A toy robot's right hand grips a clear dome lit from the wrist. The hand is in two halves; design the rear one, without the fingers, which belong to the front.

Origin at the middle of the wrist, Y up, Z forward from the seam:
- Dome: radius 13.2, centre at Y −18.3. Its rim has radius 14.4 and is 1.2 thick, its underside 1.6 above that centre. Most of the lower bowl must stay visible.
- Wrist stub: neck 10.4; flange 14 across between Y −2.2 and −3.6; flats 10.8 apart in Z.
- Lamp 5 across, reaching Y −10.
- Front half: 5 mm posts at (±8.3, −8.3), ending at Z −1.5, for 2.3 × 8 screws with 4.4 heads.
- Neither dome nor hand may come off at 67 N.
- Opaque dark grey, 100,000 a year.

The dome has to be held without glue, so each half of the hand carries half a groove for its rim. The groove's radius is 14.5 and the opening below it about 13.35, so a lip of about 1 mm overlaps the rim all round the back. The palm outside the groove is 2.3 mm thick and continues at least 2 mm below it, which keeps the lip stiff while the bowl stays in view.

Grey ABS is tough enough and opaque, and moulding forms the groove, wrist socket and bosses together. The socket follows the stub with 0.1 play, including its flats, so the hand cannot turn.

Two 7.6 mm bosses take the front posts in recesses 1.5 deep, with 4.9 wells behind for the screw heads. At 8.3 mm off centre they pass the lamp by 2 mm. Above the dome the hand is hollowed out, to avoid thick plastic and let light down.

The model, in FreeCAD:

```python
"""Hand back."""

import math
import FreeCAD as App
import Part
from FreeCAD import Vector

DRAFT = 1.5
FIT = 0.1  # play a side between mouldings that locate each other
LEAD_IN = 0.4  # chamfer on posts, bores and sockets
FAR = 60  # beyond every shell
DOME_Y, DOME_R = -18.3, 13.2
PALM = [(0, 0), (11.8, -0.4, 2), (13.2, -4.5), (16.8, -9.5, 6), (16.8, -19, 8), (14.4, -26), (0, -26)]
HAND_BACK = [(0, -2.6), (12.4, -3.1), (16.5, -5.8, 4), (17.7, -10.6), (17.5, -14), (0, -14)]
HAND_BACK_EDGE = [(-22, 2), (22, 2), (22, -12), (13, -9.6), (0, -7.2), (-11, -6.6), (-14.5, -9.6), (-22, -10.4)]
PALM_EDGE = [(-30, -60), (30, -60), (30, -25.6), (8.6, -25.8), (6.6, -23), (-9.6, -19.6), (-30, -18.6)]
CLEAR_D = 2.5
POST_D = 5
WELL_D = 4.9
WELL_BOSS_D = 7.6
REGISTER, WELL_FLOOR = 1.5, 1.5  # a post enters the boss opposite by REGISTER
STUB_R, STUB_FLANGE_R, STUB_L, STUB_FLANGE_T = 5.2, 7, 3.6, 1.4
STUB_FLAT = 5.4  # flats on the wrist flange keep the hand from turning
HAND_SCREWS = ((-8.3, -8.3, 0), (8.3, -8.3, 0))
DOME_RIM_H = 1.6
DOME_RIM_R = 14.4
DOME_RIM_T = 1.2


def tan(degrees):
    return math.tan(math.radians(degrees))


def outline(points, z, grow=0.0):
    """A closed wire through corners (x, y) or (x, y, radius) at a height, moved outward by grow."""
    spots = [Vector(p[0], p[1], 0) for p in points]
    hand = math.copysign(1, sum(a.cross(b).z for a, b in zip(spots, spots[1:] + spots[:1])))
    lift = Vector(0, 0, z)
    corners = []
    for point, before, here, after in zip(points, spots[-1:] + spots, spots, spots[1:] + spots[:1]):
        a, b = (here - before).normalize(), (after - here).normalize()
        turn = math.atan2(a.cross(b).z, a.dot(b))
        tip = here + (a + b).cross(Vector(0, 0, hand)) * (grow / (1 + a.dot(b))) + lift
        if len(point) == 2:
            corners.append([tip])
            continue
        radius = max(point[2] + grow * hand * math.copysign(1, turn), 0.15)
        reach = radius * abs(math.tan(turn / 2))
        middle = tip + (b - a).normalize() * (radius * (1 / math.cos(turn / 2) - 1))
        corners.append([tip - a * reach, middle, tip + b * reach])
    edges = []
    for corner, following in zip(corners, corners[1:] + corners[:1]):
        if len(corner) == 3:
            edges.append(Part.Arc(*corner).toShape())
        edges.append(Part.makeLine(corner[-1], following[0]))
    return Part.Wire(edges)


def slab(points, back, front, draft=DRAFT):
    """An outline drawn both ways from the parting, narrowing by the draft."""
    return Part.makeLoft([outline(points, back, -abs(back) * tan(draft)), outline(points, 0), outline(points, front, -front * tan(draft))], True, True)


def block(x0, x1, y0, y1, z0, z1):
    return Part.makeBox(x1 - x0, y1 - y0, z1 - z0, Vector(x0, y0, z0))


def peg(x, y, z0, z1, d, draft=0.6):
    """A round post or hole that is d across at z1 and widens toward z0."""
    at, length = Vector(x, y, z0), z1 - z0
    if draft:
        return Part.makeCone(d / 2 + length * tan(draft), d / 2, length, at)
    return Part.makeCylinder(d / 2, length, at)


def turned(profile, at=(0, 0, 0), along=(0, 0, 1)):
    """A solid of revolution from corners (radius, length) or (radius, length, corner radius). A coned end keeps a small flat."""
    base, way, points = Vector(*at), Vector(*along).normalize(), list(profile)
    if points[0][1] != points[1][1]:
        points = points[:1] + [(0.7, points[0][1])] + points[1:]
    if points[-1][1] != points[-2][1]:
        points = points[:-1] + [(0.7, points[-1][1])] + points[-1:]
    across = Vector(0.5, 0.6, 0.7).cross(way).normalize()
    face = Part.Face(outline(points, 0))
    face.Placement = App.Placement(base, App.Rotation(across, way, across.cross(way), "XYZ"))
    return Part.makeSolid(face.revolve(base, way, 360))


def bore(x, y, mouth, floor, d, draft=0.0, lead=LEAD_IN):
    """A hole with a lead-in, that is d across at its mouth."""
    depth, r = abs(floor - mouth), d / 2
    return turned([(0, -0.2), (r + lead + 0.2, -0.2), (r, lead), (r - depth * tan(draft), depth), (0, depth)], (x, y, mouth), (0, 0, floor - mouth))


def well_bosses(screws):
    return [peg(x, y, -FAR, z, WELL_BOSS_D) for x, y, z in screws]


def head_seat(z):
    return z - REGISTER - WELL_FLOOR


def wells(screws):
    """For each screw: the well for its head, the hole for its shank and the register for the post opposite."""
    return [cut for x, y, z in screws for cut in (peg(x, y, -FAR, head_seat(z), WELL_D), peg(x, y, z - 4, z - 0.5, CLEAR_D, 0), bore(x, y, z, z - REGISTER, POST_D + 2 * FIT + 0.05, 1))]


def wrist_stub(grow=0.0):
    """The flanged stub that a hand closes round, drawn from the middle of the wrist."""
    r, low, high = STUB_FLANGE_R + grow, -STUB_L - grow, STUB_FLANGE_T - STUB_L + grow
    stub = turned([(0, low - 0.15), (r, low + 0.1), (r, high - 0.05), (STUB_R + grow, high), (STUB_R + grow, 1), (0, 1)], along=(0, 1, 0))
    return stub.common(block(-9, 9, -9, 9, -STUB_FLAT - grow, STUB_FLAT + grow))


def hand_skin():
    palm = turned(PALM, along=(0, 1, 0))
    back = turned(HAND_BACK, along=(0, 1, 0)).common(slab(HAND_BACK_EDGE, -20, 20))
    return palm.fuse(back).cut(slab(PALM_EDGE, -20, 20, draft=-DRAFT))


def hand_room():
    r, rim, low, high = DOME_R + FIT, DOME_RIM_R + FIT, DOME_RIM_H - FIT, DOME_RIM_H + DOME_RIM_T + FIT
    dome = Part.makeSphere(r, Vector(0, DOME_Y, 0), Vector(0, 1, 0))
    seat = [(0, -1), (r - 0.2, -1), (r + 0.05, low - 0.06), (rim, low), (rim, high), (r, high + 0.06), (r, 4.4), (15, 5.4), (15, 8.5), (11.5, 12.8), (9, 15), (0, 15.3)]
    return dome.fuse(turned(seat, (0, DOME_Y, 0), (0, 1, 0))).fuse(wrist_stub(FIT))


# What is taken from the skin: the other half and the room, less the bosses that stand in it
hollow = block(-200, 200, -200, 300, 0, 2 * FAR).fuse(hand_room()).cut(well_bosses(HAND_SCREWS))

hand = hand_skin().cut(hollow).cut(wells(HAND_SCREWS))

result = hand.removeSplitter()
Part.show(result)
```
